Background: a robot's collecting head is a pocket between two side plates. This piece is its back and its floor.

X and Z are measured from the head's hinge axis, Y from the first plate's inner face.
- Plates: 1.5 mm thick, 146 mm apart. Each has a slot 1.5 mm wide at X 53.5, from Z -28.2 to -7.8, and another at Z 50.5, from X 71.8 to 96.2.
- The floor's front edge enters a groove 1.6 mm high in a scoop, centred on Z 50.5 and ending at X 108.3.
- A roof piece leans on the inside of the back, at X 54.
- A 3.6 mm motor lead, its plug already fitted, passes the back at Y 68.5, Z -38, in a grommet for a 7 mm hole.
- Contents: two pieces of 60 g, thrown in by a sweeper with up to 10 N.
- Drivers should see the load. Quantity: one.

Seeing the load calls for a clear sheet, and being hit by game pieces for one that doesn't shatter: 1 mm polycarbonate. It is lasered flat, then bent hot over a form into an L, with an inside radius of 8 mm. That makes back and floor one piece, without a joint for cubes to catch on.

The sheet is 145.6 mm wide, 0.2 mm clear of each plate. Two tabs on each side, one on the back and one on the floor, stand in the plates' slots and end just short of their outer faces. Once the plates are drawn together the sheet can't move, so it needs no screws.

The front edge stops at X 108, inside the scoop's groove, where pieces can't get under it. The lead's plug wouldn't pass a 7 mm hole, so a 4 mm notch runs from the hole to the back's free edge. The lead is laid in through it with a split grommet.

CAD program (CadQuery, mm):

```python
"""Head floor. Back and floor of the pocket; its tabs stand in slots of both plates.

X and Z start at the head's hinge axis. Y = 0 lies 46.48 mm inside the first plate's inner face, which is at HEAD_NEAR.
"""

import cadquery as cq

THIN = 1.52
FORK_NEAR = -24
FORK_STEP = 24
BOSS_Y = FORK_NEAR - FORK_STEP
HEAD_GAP = 146  # two 70 mm balls side by side
HEAD_NEAR = BOSS_Y + THIN
HEAD_FAR = HEAD_NEAR + HEAD_GAP
FLOOR_T, FLOOR_BACK, FLOOR_SIDE, FLOOR_R, FLOOR_EDGE, FLOOR_END = 1, 53, 51, 8, -52, 108
FLOOR_TABS = ((-28, -8), (72, 96))  # along the back (Z), along the floor (X)
FLOOR_HOLE, GROMMET_D, FLOOR_NOTCH = (22, -38), 7, 4  # the sweeper motor's lead is laid in from the edge


def block(xs, ys, zs):
    return (
        cq.Workplane("XY")
        .box(xs[1] - xs[0], ys[1] - ys[0], zs[1] - zs[0], centered=False)
        .translate((xs[0], ys[0], zs[0]))
    )


(a, b), (c, d) = FLOOR_TABS
bend = FLOOR_R + FLOOR_T
floor = (
    cq.Workplane("XZ", origin=(0, HEAD_FAR - 0.2, 0))
    .moveTo(FLOOR_END, FLOOR_SIDE)
    .lineTo(FLOOR_BACK + bend, FLOOR_SIDE)
    .tangentArcPoint((FLOOR_BACK, FLOOR_SIDE - bend), relative=False)
    .lineTo(FLOOR_BACK, FLOOR_EDGE)
    .lineTo(FLOOR_BACK + FLOOR_T, FLOOR_EDGE)
    .lineTo(FLOOR_BACK + FLOOR_T, FLOOR_SIDE - bend)
    .tangentArcPoint((FLOOR_BACK + bend, FLOOR_SIDE - FLOOR_T), relative=False)
    .lineTo(FLOOR_END, FLOOR_SIDE - FLOOR_T)
    .close()
    .extrude(HEAD_GAP - 0.4)
)

across = (HEAD_NEAR - THIN + 0.1, HEAD_FAR + THIN - 0.1)
floor = floor.union(block((FLOOR_BACK, FLOOR_BACK + FLOOR_T), across, (a, b)))
floor = floor.union(block((c, d), across, (FLOOR_SIDE - FLOOR_T, FLOOR_SIDE)))

y, z = FLOOR_HOLE
floor = floor.cut(
    cq.Workplane("YZ", origin=(FLOOR_BACK, 0, 0)).moveTo(y, z).circle(GROMMET_D / 2).extrude(FLOOR_T)
)
floor = floor.cut(
    block((FLOOR_BACK, FLOOR_BACK + FLOOR_T), (y - FLOOR_NOTCH / 2, y + FLOOR_NOTCH / 2), (FLOOR_EDGE, z))
)

result = floor
```
